Behind a servo motor's rear shield sits the brake. This housing encloses it and carries the resolver and a sensor box. Depths run back from the front joint face.

- Front: lip 111.9 across, 6 high; M5 screws at (-30, -55) and its quarter turns, into the shield.
- Rear joint at 43: cover with a recess 112 x 6.5; M5 screws at (28.5, -56.3) and its quarter turns, tips 8 in.
- Both joints: 3 mm dowel at (10, 58.5).
- Brake, fixed: 84 across to 28 deep; ears, screws and plug within 102.5 across, to 11.5 deep.
- Brake, turning: 83 across to 33.3 deep, then 68 across to 37. Its 26 mm spacer runs on to the resolver.
- Resolver: pilot 52.4 x 6; flange face at 54; four M3 on a 63 circle, at 45° to x and y.
- Sensor box: flat at x = 61.7, M4 at y = ±9.3, 16 deep, silicone cable sleeve 11.3 between them, squeezed into an 11 hole. The resolver's cable goes there; its plug is 9 x 3.7.

The outline is 125 across, with lobes 78 wide. It must be splash-proof at 105 °C. Build rate: 10,000 a year.

Many seats at different depths in one thin-walled box call for a die casting. It is A380, turned from both ends, then milled, drilled and painted.

The hollow opens at 110.2 and narrows by 1.7° a side to a floor at 41, which clears the brake's rotating flange by 4 mm. A 44 hole lets the shaft's spacer through. Behind it a 60 mm hub and four bosses carry the resolver: the seat is 52.42, and 0.5 deeper than the pilot, so the flange seats first.

The resolver's cable passes a curved slot 5 wide at radius 48.6, long enough for its plug. A rib 3 thick and 14 high stands between that cable and the brake's armature.

The M5 heads sink into notches at 27 deep, within the outline. The lobes are cored beside them. The front recess takes the shield's lip, and the rear lip has an O-ring groove. A milled flat 38 wide takes the sensor box.

The model, in CadQuery:

```python
"""Brake housing. Die-cast housing round the brake; it carries the resolver and the sensor module. z = 0 is its front joint face, and depths run toward -z.

SEAM_3, SEAM_4, HOUSING_FLOOR, HOUSING_SEAT and the places along the axis, such as MODULE_AT, count from the motor's mounting face, 154 in front of that joint.
"""

from math import cos, radians, sin, tan
import cadquery as cq

BODY = 125
LOBE = 78
RELIEF_R = 7
LOBE_R = 2.5
SEAM_3 = 154
SEAM_4 = 197
HOUSING_L = SEAM_4 - SEAM_3
DRAFT, SHORT_DRAFT, CORE_DRAFT = 0.75, 1.5, 1.7  # long outer walls, short ones, cored walls
WALL = 4
CAST_R = 1.5
POCKET_X, POCKET_Y, POCKET_RING, POCKET_R = (15, 36.5), 60, 116.4, 1.3  # cored corners of the lobes
SCREW_SEAT_T, NUT_T = 8, 8.5  # metal under a screw's head, and round a thread
ROOM = 110.2  # the mouth of the hollow
REGISTER, REGISTER_DEPTH, LIP_L, LIP_BORE = 112, 6.5, 6, 103  # each joint is centred by a lip
LIP = REGISTER - 0.1
GROOVE_ROOT = 109.7
GROOVE_W = 2
GROOVE_AT = 3
LEAD_IN = 0.5
DOWEL_AT = (10, 58.5)
DOWEL = 3
DOWEL_HOLE_L = 6
DOWEL_ROOM = 3.2
PIN_FIT = 0.03
TIE_AT = (28.5, -56.3)
HOUSING_SCREW_AT = (-30, -55)
HOUSING_SEAT = 181
HOUSING_NOTCH, NOTCH_R = (-24, -49.5), 6
CORE_PIN_AT, CORE_PIN, CORE_PIN_L = (-19.5, -57.3), 4.6, 14  # lightens the wall beside that notch
TAP_DRILL = {3: 2.5, 4: 3.3, 5: 4.2, 6: 5, 8: 6.8}
CLEAR = {3: 3.4, 4: 4.5, 5: 5.5, 6: 6.6}  # ISO 273, medium
CLAMP_TAP = (3, 7.5, 9.5)
REAR_BEARING = (20, 47, 14)
REAR_BEARING_AT = 138
SEAT_G7 = 0.02
REAR_FLOOR = REAR_BEARING_AT + REAR_BEARING[2]
BRAKE_L = 26
BRAKE_GAP = 0.3
BRAKE_AT = REAR_FLOOR + WALL
ARMATURE_T = 5
FLAT_SPRING_T = 0.4
ARMATURE_AT = BRAKE_AT + BRAKE_L + BRAKE_GAP
BRAKE_FLANGE_T = 3.3
HUB_SPACER = (20.05, 26, 11)
BRAKE_HUB_END = ARMATURE_AT + ARMATURE_T + FLAT_SPRING_T + BRAKE_FLANGE_T
HOUSING_FLOOR = 195
RESOLVER = 52.4
RESOLVER_COLLAR = 6
RESOLVER_AT = BRAKE_HUB_END + HUB_SPACER[2]
RESOLVER_HUB = 60
RESOLVER_HOLE = 44
CLAMP_CIRCLE = 63
CLAMP_BOSS = 8
CLAMP_AT = RESOLVER_AT + RESOLVER_COLLAR
RESOLVER_WAY, RESOLVER_WAY_R, RESOLVER_WAY_ARC = 5, 48.6, 12
GUARD_R, GUARD_T, GUARD_ARC, GUARD_H = 44.4, 3, 40, 14  # a rib between the resolver's cable and the armature
PAD_CUT, PAD_W = 0.8, 38  # the sensor module's foot stands on a milled flat
PAD = BODY / 2 - PAD_CUT
MODULE_AT = 170
FOOT_SCREW_Y = 9.3
CABLE_HOLE = 11


def polar(r, angle):
    return r * cos(radians(angle)), r * sin(radians(angle))


def pinwheel(at):
    """The same place in each of the four lobes."""
    x, y = at
    return [(x, y), (-y, x), (-x, -y), (y, -x)]


def circle_of(diameter, count, start):
    return [polar(diameter / 2, start + 360 / count * k) for k in range(count)]


CLAMP_SCREWS = circle_of(CLAMP_CIRCLE, 4, 45)
FOOT_SCREWS = [(0, FOOT_SCREW_Y), (0, -FOOT_SCREW_Y)]


def half_section(*loop):
    """A section (r, z) to revolve about Z."""
    return cq.Workplane("XZ").polyline(loop).close()


def drafted(outline, z0, z1, angle):
    """The outline at z0, drawn to z1 and narrowing by the draft angle."""
    prism = outline.extrude(abs(z1 - z0), taper=angle)
    if z1 < z0:
        prism = prism.mirror("XY")
    return prism.translate((0, 0, z0))


def slope(length, angle):
    return length * tan(radians(angle))


def core_draft(depth):
    """What aluminium needs to leave a core of this depth."""
    return round(10 / abs(depth) ** 0.5, 1)


def at_each(points, body):
    """Copies of the body, moved to each of the points."""
    shape = body.val()
    return cq.Workplane("XY").pushPoints(points).eachpoint(lambda loc: shape.moved(loc))


def tapped_hole(thread, length, depth):
    """Down from z = 0, with the drill's point."""
    r = TAP_DRILL[thread] / 2
    return half_section((0, 0), (thread / 2, 0), (thread / 2, -length), (r, -length), (r, -depth), (0, -depth - slope(r, 31))).revolve()


def dowel_hole(z, way):
    """Drilled free in a face at z that looks forward (1); reamed tight, with the drilled room under it, in one that looks back (-1)."""
    reamed, depth = (DOWEL - PIN_FIT) / 2, DOWEL_HOLE_L + 1
    r = DOWEL_ROOM / 2 if way > 0 else DOWEL / 2 - 0.1
    mouth = [(r, 0)] if way > 0 else [(reamed, 0), (reamed, -DOWEL_HOLE_L), (r, -DOWEL_HOLE_L)]
    hole = half_section((0, 0), *mouth, (r, -depth), (0, -depth - slope(r, 31))).revolve()
    if way < 0:
        hole = hole.mirror("XY")
    return hole.translate((*DOWEL_AT, z))


def lobed_outline(across=BODY):
    """The body's section: four lobes between reliefs for the screws that mount the motor by its front flange."""
    inner = LOBE / 2 + 1
    outline = (
        cq.Sketch()
        .rect(across, LOBE)
        .rect(LOBE, across)
        .clean()
        .vertices(cq.selectors.BoxSelector((-inner, -inner, -1), (inner, inner, 1)))
        .fillet(RELIEF_R)
        .reset()
        .vertices(">X or <X or >Y or <Y")
        .fillet(LOBE_R)
        .reset()
    )
    return cq.Workplane("XY").placeSketch(outline)


def arc_slot(r, arc, width):
    """Round the axis, with its middle on +x."""
    a, h = arc / 2, width / 2
    (x, y), (dx, dy) = polar(r, a), polar(h, a + 90)
    return (
        cq.Workplane("XY")
        .moveTo(*polar(r + h, -a))
        .threePointArc((r + h, 0), polar(r + h, a))
        .threePointArc((x + dx, y + dy), polar(r - h, a))
        .threePointArc((r - h, 0), polar(r - h, -a))
        .threePointArc((x + dx, -y - dy), polar(r + h, -a))
        .close()
    )


def guard_rib(z0, z1, angle):
    """An arc round the axis with its middle on +x and round ends, narrowing from z0 to z1."""
    h = GUARD_T / 2
    tip = h - slope(abs(z1 - z0), angle)
    rib = (
        half_section((GUARD_R - h, z0), (GUARD_R + h, z0), (GUARD_R + tip, z1), (GUARD_R - tip, z1))
        .revolve(GUARD_ARC, (0, 0, 0), (0, 1, 0))
        .rotate((0, 0, 0), (0, 0, 1), -GUARD_ARC / 2)
    )
    end = (
        half_section((0, z0), (h, z0), (tip, z1), (0, z1))
        .revolve(180, (0, 0, 0), (0, 1, 0))
        .translate((GUARD_R, 0, 0))
        .rotate((0, 0, 0), (0, 0, 1), GUARD_ARC / 2)
    )
    return rib.union(end).union(end.mirror("XZ"))


def lobe_pocket(side, z0, z1):
    """The cored room between outer wall and centring ring, in the left (-1) or right (1) corner of the lobe on -y."""
    pocket = (
        cq.Sketch()
        .push([(-(POCKET_X[0] + POCKET_X[1]) / 2, -POCKET_Y + 10)])
        .rect(POCKET_X[1] - POCKET_X[0], 20)
        .reset()
        .circle(POCKET_RING / 2, mode="s")
        .vertices()
        .fillet(POCKET_R)
        .reset()
    )
    room = drafted(cq.Workplane("XY").placeSketch(pocket), z0, z1, core_draft(z1 - z0))
    return room if side < 0 else room.mirror("YZ")


def register_section(z, way):
    """The recess that takes a lip, in a face at z; it runs up (1) or down (-1)."""
    r = REGISTER / 2
    return half_section((0, z), (r + LEAD_IN, z), (r, z + way * LEAD_IN), (r, z + way * REGISTER_DEPTH), (0, z + way * REGISTER_DEPTH))


def lip_section(z, way, bore, lip=LIP):
    """A centring lip with its O-ring groove, standing on a face at z."""
    r, root, a, b = lip / 2, GROOVE_ROOT / 2, GROOVE_AT - GROOVE_W / 2, GROOVE_AT + GROOVE_W / 2
    loop = [(bore[0] / 2, 0), (r, 0), (r, a), (root, a), (root, b), (r, b), (r, LIP_L - LEAD_IN), (r - LEAD_IN, LIP_L), (bore[1] / 2, LIP_L)]
    return half_section(*[(x, z + way * h) for x, h in loop])


def cone(d, z0, z1, angle=CORE_DRAFT):
    """A cast boss or core pin: d at z0, narrowing toward z1."""
    return half_section((0, z0), (d / 2, z0), (d / 2 - slope(abs(z1 - z0), angle), z1), (0, z1)).revolve()


def hollow(mouth, floor):
    """A casting's cored hollow from its mouth to its floor."""
    return cone(ROOM, mouth, floor).faces("<Z").edges().fillet(CAST_R)


def pad_plane(z):
    """The milled flat on the +x side, at height z."""
    return cq.Plane(origin=(PAD, 0, z), xDir=(0, 0, -1), normal=(1, 0, 0))


def housing_notch():
    x, y = HOUSING_NOTCH
    notch = (
        cq.Sketch()
        .push([(x - 10, y - 9)])
        .rect(20, 18)
        .reset()
        .vertices(">X and >Y")
        .fillet(NOTCH_R)
        .reset()
    )
    return cq.Workplane("XY").placeSketch(notch)


back, floor, seat, top = -HOUSING_L, SEAM_3 - HOUSING_FLOOR, SEAM_3 - RESOLVER_AT + 0.5, SEAM_3 - CLAMP_AT
wall, r, notch = floor - WALL, (RESOLVER + SEAT_G7) / 2, SEAM_3 - HOUSING_SEAT

housing = drafted(lobed_outline(), 0, back, DRAFT)
lobe_cuts = [
    drafted(housing_notch(), back, notch, SHORT_DRAFT),
    lobe_pocket(-1, 0, notch + SCREW_SEAT_T),
    lobe_pocket(1, 0, back + NUT_T),
]
for angle in (0, 90, 180, 270):
    for tool in lobe_cuts:
        housing = housing.cut(tool.rotate((0, 0, 0), (0, 0, 1), angle))
housing = housing.cut(at_each(pinwheel(CORE_PIN_AT), cone(CORE_PIN, back, back + CORE_PIN_L, core_draft(CORE_PIN_L))))

ring = cq.Workplane("XY", origin=(0, 0, wall)).circle(LIP_BORE / 2).circle(RESOLVER_HOLE / 2).extrude(back - wall)
bore = half_section(
    (0, floor), (RESOLVER_HOLE / 2, floor), (RESOLVER_HOLE / 2, seat), (r, seat), (r, top + LEAD_IN), (r + LEAD_IN, top), (0, top)
).revolve()
housing = (
    housing.union(lip_section(back, -1, (LIP_BORE - 0.6, LIP_BORE)).revolve())
    .union(ring)
    .union(cone(RESOLVER_HUB, wall, top))
    .union(at_each(CLAMP_SCREWS, cone(CLAMP_BOSS, wall, top)))
    .cut(register_section(0, -1).revolve())
    .cut(hollow(-REGISTER_DEPTH, floor))
    .union(guard_rib(floor, floor + GUARD_H, 2))
    .cut(bore)
)

housing_screws = cq.Workplane("XY").pushPoints(pinwheel(HOUSING_SCREW_AT)).circle(CLEAR[5] / 2).extrude(-HOUSING_L)
resolver_way = arc_slot(RESOLVER_WAY_R, RESOLVER_WAY_ARC, RESOLVER_WAY).extrude(WALL).translate((0, 0, wall))
ties = cq.Workplane("XY", origin=(0, 0, back)).pushPoints(pinwheel(TIE_AT)).circle(5 / 2).extrude(NUT_T)
clamp_holes = at_each(CLAMP_SCREWS, tapped_hole(*CLAMP_TAP).mirror("XY").translate((0, 0, top)))
pad = cq.Workplane(pad_plane(back / 2)).rect(HOUSING_L, PAD_W).extrude(2)
module_holes = (
    cq.Workplane(pad_plane(SEAM_3 - MODULE_AT))
    .circle(CABLE_HOLE / 2)
    .pushPoints(FOOT_SCREWS)
    .circle(4 / 2)
    .extrude(-12)
)
housing = (
    housing.cut(housing_screws)
    .cut(resolver_way)
    .cut(ties)
    .cut(clamp_holes)
    .cut(dowel_hole(0, 1))
    .cut(dowel_hole(back, -1))
    .cut(pad)
    .cut(module_holes)
)

result = housing
```
